Needed: the thumb-side half of the housing that holds a toy bead blaster on top of a forearm. The two halves meet on the middle plane.

Datum: the barrel's axis, directly above the wrist. The gearbox is 25.2 high, centred on the axis, 139.5 to 261 back, and, its screw bosses aside, reaches 9 toward this side as far as 166 back, 21.5 from there to 207, and 12.6 behind that. An orange muzzle tip, 18 across, has a flange from 62.5 to 64.6 back. The wearer's arm begins 16 below.

The forearm's opening is 16.2 out ahead of the gearbox and 41.7 out beside it. A slot for the strut, 118.8 to 127.7 back at its outer end, runs on from it to 35.4 out. The forearm's fixing seats are at 110 back, 11.8 down, 37.1 out, and at 234 back, 9 down, 51 out. The hood above slopes up 15° to the rear and is fixed at 185.8 back, 52.3 up, and at 227.4 back, 63.5 up, both 55.5 out. A strut pulls up with 110 N at 122 back, 9.5 down, 32 out.

Water drips in from the open top. A 10.2 × 5.2 plug must pass out of this side. 100,000 a year.

The forearm's opening gives the plan: a narrow shroud, 16 out, round the barrel, and a tower, 41.5 out, round the gearbox. It is moulded in ABS with 1.6 walls, 2 at the shroud's nose, top and floor, and every seat opens inward or outward along the pull, so the tool has no slides.

Three ribs hold the gearbox. Two are cut out to grip it above and below, and the third stops it sideways.

The strut is the awkward load: it pulls 16 mm outside the shroud's wall, so 110 × 16 gives about 1.8 N m. Its boss therefore stands on an apron, where the floor runs on outward, with a web through it and cross ribs inside the shroud. The hood's two seats stand outside the tower on shelves with webs below.

Four spigots, 1.2 high, enter the other half and take its screws.

A slot 5 mm wide at its ends lets water out across the floor, 154.5 back. The plug passes a 13 × 6.4 window in the side, whose sill lies higher than the slot.

The model, in build123d:

```python
"""Thumb side housing.

x runs back from the wrist and z runs up, with the barrel's axis at z = 150.
This side is at -y, and "out" is the distance that way from the middle plane.
"""

from functools import cache
from math import atan2, cos, degrees, dist, radians, sin, tan
from build123d import *

SIDE = Plane.XZ
WALL = 1.6
DRAFT, FINE = 1, 0.6  # degrees: usual, and on seats and deep ribs
SHUT_OFF = 4  # degrees: an edge that runs along the pull leans so, since the halves of the mould shut on each other beside it
CORNER_R, ROOT_R = WALL / 2, WALL / 4  # inside corners between walls, and at the roots of ribs and bosses
PLAY = 0.2  # between moulded pieces that move
SCREW = (3, 10)
PILOT = 2.4
BOSS = 6.4
SMALL, SMALL_PILOT, SMALL_CLEAR, SMALL_BOSS = (2.3, 7), 1.8, 2.6, 4.8  # tapping screw 2.3 x 7
SPIGOT = 1.2  # at the seams, a boss of one half enters the other by this much
SHOULDER = ((28, 33, 139), (240, 54, 155))  # x, out, z at both ends of the top edge
HOUSING_SCREWS = [(110, 138.2, 39.5), (234, 141, 53.4)]  # x, z, and how far out the screw's head sits; the boss ends 2.4 further in
LEAD_WINDOW = (148, 161, 138, 144.4)
BORE_Z = 150
SHROUD_OUT, TOWER_OUT, FLOOR_Z = 16, 41.5, 134.6
SHROUD_NOSE = [(55.5, 164), (55.5, 156), (60.3, 150), (60.3, FLOOR_Z)]
TOWER = [(136, 132, FLOOR_Z), (258, 274, FLOOR_Z), (258, 274, 153), (247.5, 266, 177.5), (249.5, 268, 180), (228.5, 254, 230), (136, 132, 230)]  # x at the side, x in the middle, z
SHELL_SCREWS = [(88, 158.7), (112, 158.7), (266.2, 143), (256, 196)]  # far side
SHELL_FLOAT = 0.35  # each way, in their holes and sockets: the halves shrink unlike by up to 0.3 over this length
MUZZLE_D, MUZZLE_FLANGE = 18, (62.5, 64.6)
STRUT_OUT = 32
STRUT_T = 3.2
STRUT_FOOT, STRUT_SLOT = (122, 140.5), (119, 127.5)  # under the forearm's top
DRAIN = (sum(LEAD_WINDOW[:2]) / 2, 5, 38)  # x, width at its ends, and out: a slot across the floor, lower than the leads' window
APRON, BULKHEADS, SHELF_Z = (104, 35), (106, 117.5), 166.5  # the floor runs on under the front bosses: x and out; ribs
HOOD = Pos(201, 0, 238.5) * Rot(0, -15, 0)
FLANGE_Z = -27
HOOD_SCREWS, HOOD_SEAT = [(x, y) for x in (-24, 19) for y in (-55.5, 55.5)], -31
CASE_H = 12.6
BARREL_D = 9


def polar(r, angle, at=(0, 0)):
    return at[0] + r * cos(radians(angle)), at[1] + r * sin(radians(angle))


def outline(points):
    """A flat shape through corners (x, y), or (x, y, radius) where they are rounded."""
    with BuildSketch() as shape:
        Polygon(*[p[:2] for p in points], align=None)
        for p in points:
            if len(p) == 3:
                fillet(shape.vertices().sort_by_distance((p[0], p[1], 0))[0], p[2])
    return shape.sketch


def rect(x0, x1, y0, y1, r=0):
    return outline([(x, y, r) if r else (x, y) for x, y in ((x0, y0), (x1, y0), (x1, y1), (x0, y1))])


def discs(d, *places):
    with BuildSketch() as shape:
        with Locations(*(places or [(0, 0)])):
            Circle(d / 2)
    return shape.sketch


def stadium(a, b, width):
    with BuildSketch() as shape:
        with Locations(((a[0] + b[0]) / 2, (a[1] + b[1]) / 2)):
            SlotCenterToCenter(dist(a, b), width, rotation=degrees(atan2(b[1] - a[1], b[0] - a[0])))
    return shape.sketch


def prism(shape, a, b, plane=Plane.XY, draft=DRAFT):
    """The shape at height a over the plane, run to height b; it narrows on the way by the draft."""
    solids = []
    for face in shape.faces():
        solid = Solid.extrude(face.translate((0, 0, a)), Vector(0, 0, b - a))
        if draft:
            flanks = [f for f in solid.faces() if abs(f.normal_at().Z) < 0.5]
            solid = solid.draft(flanks, Plane((0, 0, a), z_dir=(0, 0, b - a)), draft)
        solids.append(solid.transform_shape(plane.reverse_transform))
    return Part(solids) if len(solids) > 1 else solids[0]


def pad(shape, a, b, plane=Plane.XY, draft=DRAFT):
    add(prism(shape, a, b, plane, draft))


def pocket(shape, a, b, plane=Plane.XY, draft=DRAFT):
    add(prism(shape, a, b, plane, draft), mode=Mode.SUBTRACT)


def bore(d, places, a, b, plane=Plane.XY):
    """Holes that straight core pins form."""
    pocket(discs(d, *places), a, b, plane, 0)


def pilot(d, places, mouth, end, plane=Plane.XY):
    """Deep holes for tapping screws, which narrow from the mouth."""
    pocket(discs(d + 0.1, *places), mouth, end, plane)


def inside_corners(part):
    """The edges where two faces meet in a notch, with their normals more than 40 degrees apart."""
    sides = {}
    for face in part.faces():
        for edge in face.edges():
            sides.setdefault(edge, []).append((edge, face.normal_at(edge @ 0.5)))
    pairs = [pair for pair in sides.values() if len(pair) == 2]
    return [edge for (edge, a), (_, b) in pairs if a.get_angle(b) > 40 and a.cross(b).dot(edge % 0.5) < 0]


def blend(builder, radius, where=lambda middle: True):
    """Rounds the inside corners that the piece has so far, or those whose middle lies in a given place."""
    fillet([edge for edge in inside_corners(builder.part) if where(edge @ 0.5)], radius)


def ruled(*sections):
    """The solid with straight flanks through sections, each a list of corners in space."""
    return Solid.make_loft([Wire.make_polygon(s) for s in sections], ruled=True)


def lean(run, draft=FINE):
    return run * tan(radians(draft))


def shoulder(x):
    """Out and z of the forearm's top edge."""
    (x0, out0, z0), (x1, out1, z1) = SHOULDER
    s = (x - x0) / (x1 - x0)
    return out0 + s * (out1 - out0), z0 + s * (z1 - z0)


ALONG_HOOD = Plane(HOOD.position, x_dir=Plane(HOOD).x_dir, z_dir=(0, -1, 0))


def on_hood(x, z):
    """x and z in the product of a point of the hood's middle plane."""
    point = ALONG_HOOD.from_local_coords((x, z, 0))
    return point.X, point.Z


@cache
def tower(wall):
    inward = lambda x, z: (x + wall if x < 200 else x - 1.1 * wall, z + wall)
    side = [(x, wall - TOWER_OUT, z) for x, z in (inward(x, z) if z == FLOOR_Z else (inward(x, z)[0], z) for x, _, z in TOWER)]
    middle = [(inward(x, z)[0], 0, z + (wall - lean(TOWER_OUT)) * (z == FLOOR_Z)) for _, x, z in TOWER]
    return ruled(side, middle)


near = True

inner, (nose, top), case_low, case_top = TOWER_OUT - WALL, SHROUD_NOSE[0], BORE_Z - CASE_H, BORE_Z + CASE_H
with BuildPart() as housing:
    add(tower(0))
    pad(outline([*SHROUD_NOSE, (140, FLOOR_Z + 0.1), (140, top)]), SHROUD_OUT, 0, SIDE, -FINE)
    add(tower(WALL), mode=Mode.SUBTRACT)
    pocket(outline([(nose + 2, top - 2), (nose + 2, 156.7), (nose + 6.8, 150.7), (nose + 6.8, FLOOR_Z + 2.1), (140, FLOOR_Z + 2.1), (140, top - 2)]), SHROUD_OUT - WALL, 0, SIDE, -FINE)
    blend(housing, CORNER_R, lambda p: p.X < TOWER[0][1] - 1)
    blend(housing, CORNER_R, lambda p: p.X > TOWER[0][1] + 2)
    pocket(rect(-90, 90, FLANGE_Z - WALL - 0.1, 40), -1, 50, ALONG_HOOD, -FINE)
    # Ribs, the seats of the muzzle tip and the gearbox, and all fastenings
    pad(rect(MUZZLE_FLANGE[1] + PLAY, MUZZLE_FLANGE[1] + PLAY + WALL, FLOOR_Z + 1, top - 1), SHROUD_OUT - 1, 0, SIDE, FINE)
    for x in BULKHEADS:
        pad(rect(x - 0.65, x + 0.65, FLOOR_Z + 1, top - 1), SHROUD_OUT - 1, BARREL_D / 2 + 1, SIDE, FINE)
    blend(housing, ROOT_R, lambda p: p.X < TOWER[0][1] - 1)
    cradles = [(186, 21.7, 14), (213, 12.8, 6), (164.4, 9.3, 9.3)] if near else [(165, 38.2, 30), (225, 38.2, 30)]
    for x, _, reach in cradles:
        pad(rect(x - 1.1, x + 1.1, FLOOR_Z + 0.5, SHELF_Z - 0.3), inner + 0.5, reach, SIDE, FINE)
    pad(rect(140, 246, SHELF_Z - 0.7, SHELF_Z + 0.7), inner + 0.5, inner - 8, SIDE, FINE)
    for x, y in HOOD_SCREWS[1::2]:
        grown = lean(y - inner - 0.5)
        pad(rect(x - 4.5, x + 4.5, HOOD_SEAT - WALL - grown, HOOD_SEAT + grown), inner + 0.5, y + 2.6, ALONG_HOOD, FINE)
        for way in (-1, 1):
            rib = lambda out, a, b, depth: [tuple((HOOD * Pos(x + way * dx, -out, HOOD_SEAT - dz)).position) for dx, dz in ((a, 1), (b, 1), (b, depth), (a, depth))]
            add(ruled(rib(inner + 0.5, 2.8, 4.4, 16), rib(y + 2, 3.05, 4.15, 2.4)))
            foot = (SHELF_Z - on_hood(x + way * 3.6, 0)[1]) / Plane(HOOD).z_dir.Z
            pad(rect(x + way * 2.9, x + way * 4.3, foot, HOOD_SEAT + 1), inner + 0.5, inner - 4.3, ALONG_HOOD, FINE)
    blend(housing, ROOT_R, lambda p: p.X > TOWER[0][0] + 2 and -p.Y < inner + 0.1)
    for x, flank_at, reach in cradles:
        if reach < flank_at:
            pocket(rect(x - 2, x + 2, case_low - 0.05, case_top + 0.05), flank_at, 0, SIDE, -FINE)
    bore(MUZZLE_D + 0.2, [(0, BORE_Z)], nose - 1, 68, Plane.YZ)
    pocket(outline([(200, 160), (201.2, 160), (238, 190), (236.8, 190)]), TOWER_OUT, TOWER_OUT - 0.4, SIDE, 0)
    # A tongue fills the slot of the strut, level with the forearm's top.
    ends = lambda out: [x + way * lean(STRUT_OUT + STRUT_T - out, SHUT_OFF) for way, x in zip((-1, 1), STRUT_SLOT)]
    tongue = lambda out, half: [(x, -out, shoulder(x)[1] - 0.45 + way * half) for way in (1, -1) for x in ends(out)[::way]]
    add(ruled(tongue(SHROUD_OUT - 1, 0.75), tongue(STRUT_OUT - 0.1, 0.57)))
    # The front bosses and those of the struts stand on an apron of the floor, with webs, and bulkheads back them.
    low = FLOOR_Z - lean(TOWER_OUT)
    pad(rect(APRON[0], TOWER[0][0] + 1, low, low + 2.3), 0, APRON[1], SIDE, FINE)
    for x, high, out in ((HOUSING_SCREWS[0][0], 143.2, APRON[1] - 0.2), (STRUT_FOOT[0], 145.8, STRUT_OUT - 0.3)):
        pad(rect(x - 0.85, x + 0.85, low + 1, high), SHROUD_OUT - 1, out, SIDE, FINE)
    for x, z, seat in HOUSING_SCREWS:
        root = (SHROUD_OUT if x < TOWER[0][1] else TOWER_OUT) - 1
        pad(discs(BOSS - 0.6, (x, z)), seat - 2.4, root, SIDE, -FINE)
        pilot(PILOT, [(x, z)], seat - 2.4, seat - SCREW[1] - 1, SIDE)
        if seat - root > 20:
            pocket(discs(3.4, (x, z)), root - 1, seat - SCREW[1] - 2.4, SIDE)
    pad(discs(BOSS - 0.4, STRUT_FOOT), STRUT_OUT, SHROUD_OUT - 1, SIDE, -FINE)
    pilot(PILOT, [STRUT_FOOT], STRUT_OUT, STRUT_OUT - 8.4, SIDE)
    pocket(discs(3.4, STRUT_FOOT), SHROUD_OUT - 2, STRUT_OUT - 9.8, SIDE)
    for x, y in HOOD_SCREWS[1::2]:
        pocket(stadium((x, -y), (x, -y - 5), SMALL_CLEAR), HOOD_SEAT + 1, HOOD_SEAT - 3, Plane(HOOD), 0)
    # The first spigot locates the halves, the one at the rear clocks them in a slot, and the other two stand clear.
    snug, loose = SMALL_BOSS - 0.26, SMALL_BOSS - 0.26 + 2 * SHELL_FLOAT
    first, second, rear, upper = SHELL_SCREWS
    toward = degrees(atan2(rear[1] - first[1], rear[0] - first[0]))
    sockets = [discs(snug, first), discs(loose, second), stadium(polar(-SHELL_FLOAT, toward, rear), polar(SHELL_FLOAT, toward, rear), snug), discs(loose, upper)]
    for at, socket in zip(SHELL_SCREWS, sockets):
        room = tower(0.7) if at[0] > TOWER[0][1] else prism(rect(60, 130, 140, top - 0.5), 0, SHROUD_OUT - 0.5, SIDE, 0)
        add(prism(discs(SMALL_BOSS - 0.4 if near else 7.6, at), 0, 40, SIDE, -FINE) & room)
        if near:
            pad(discs(SMALL_BOSS - 0.4, at), 0, -SPIGOT, SIDE)
            pilot(SMALL_PILOT, [at], -SPIGOT, 6, SIDE)
        else:
            pocket(socket, 0, SPIGOT + 0.05, SIDE)
            pocket(discs(5.1, at), WALL + SPIGOT, 45, SIDE, -FINE)
            bore(SMALL[0] + 2 * SHELL_FLOAT, [at], 0, WALL + SPIGOT, SIDE)
    x, width, out = DRAIN
    pocket(rect(x - width / 2, x + width / 2, FLOOR_Z - 1, FLOOR_Z + WALL + 1), out, -1, SIDE, -SHUT_OFF)
    if near:
        pocket(rect(*LEAD_WINDOW), inner - 1, TOWER_OUT, SIDE, -DRAFT)

result = housing.part
```
